This piece carries the magnet stator of a tiny motor above its circuit and centres stator, circuit and base board on one axis.

Heights are from the circuit's top face, on the motor's axis:

- Circuit: 0.3 mm thick, with a 2.3 mm hole.
- Base board: directly below, 1.6 mm thick, with a 2.2 mm through hole. Nothing may stick out underneath.
- Stator core: 2.8 mm square and 2.2 mm high, underside at 1.1 mm, with a 0.6 mm through hole.
- Coils: they surround the core from 1.6 mm off the axis outwards and hang down to 0.67 mm.

The magnets start 1.4 mm from the axis, and their flux must stay in the core. The piece takes about 2 N mm of torque and the knocks of assembly, at 85 °C at top speed and up to 110 °C in a fault. The magnets can't take soldering heat. Quantity: 10 a year.

Three bores on one axis call for a turned piece with three diameters. Steel would lead flux out of the core, so I use brass C360, which also cuts cleanly at this size.

The middle is a flange 2.8 mm across and 1.1 mm high. It sets the stator's height, matches the core's width and stays 0.2 mm inside the coils. Round the circuit's 2.3 mm hole it has a 0.25 mm ledge to sit on.

Below it, a 2.15 mm spigot enters the board's 2.2 mm hole with room for glue. It is 1.7 mm long and ends 0.2 mm above the board's underside. Its 0.3 mm chamfer finds the hole through the circuit.

Above, a 0.56 mm pin centres the core with 0.04 mm of play on the diameter. At 1.2 mm it reaches just over halfway up the core, enough to locate it while the glue on the flange carries the torque. Its end has a 0.1 mm chamfer.

The part in CadQuery (millimetres):

```python
"""Pedestal."""

import cadquery as cq

CARRIER_THICK = 1.6
SEAT_D = 2.2  # drilled for the pedestal's spigot
FLEX_THICK = 0.3
ROTOR_HEIGHT = 3.0
ROTOR_PROUD = 0.2  # the rotor's top stands this far above the stator's
BUSHING_THICK = 0.8
CORE_SIDE, CORE_HOLE_D = 2.8, 0.6
ARM_HEIGHT = 2.2
FLEX_TOP = CARRIER_THICK + FLEX_THICK
ROTOR_BOTTOM = CARRIER_THICK + BUSHING_THICK
STATOR_BOTTOM = ROTOR_BOTTOM + ROTOR_HEIGHT - ROTOR_PROUD - ARM_HEIGHT
PEDESTAL_D, PEDESTAL_HEIGHT = CORE_SIDE, STATOR_BOTTOM - FLEX_TOP
SPIGOT_D, SPIGOT_LENGTH, SPIGOT_CHAMFER = SEAT_D - 0.05, FLEX_TOP - 0.2, 0.3
PIN_D, PIN_LENGTH, PIN_CHAMFER = CORE_HOLE_D - 0.04, 1.2, 0.1

pedestal = (
    cq.Workplane("XY")
    .circle(PEDESTAL_D / 2)
    .extrude(PEDESTAL_HEIGHT)
    .union(cq.Workplane("XY").circle(SPIGOT_D / 2).extrude(-SPIGOT_LENGTH))
    .union(
        cq.Workplane("XY")
        .workplane(offset=PEDESTAL_HEIGHT)
        .circle(PIN_D / 2)
        .extrude(PIN_LENGTH)
    )
    .faces("<Z")
    .edges()
    .chamfer(SPIGOT_CHAMFER)
    .faces(">Z")
    .edges()
    .chamfer(PIN_CHAMFER)
)

result = pedestal
```
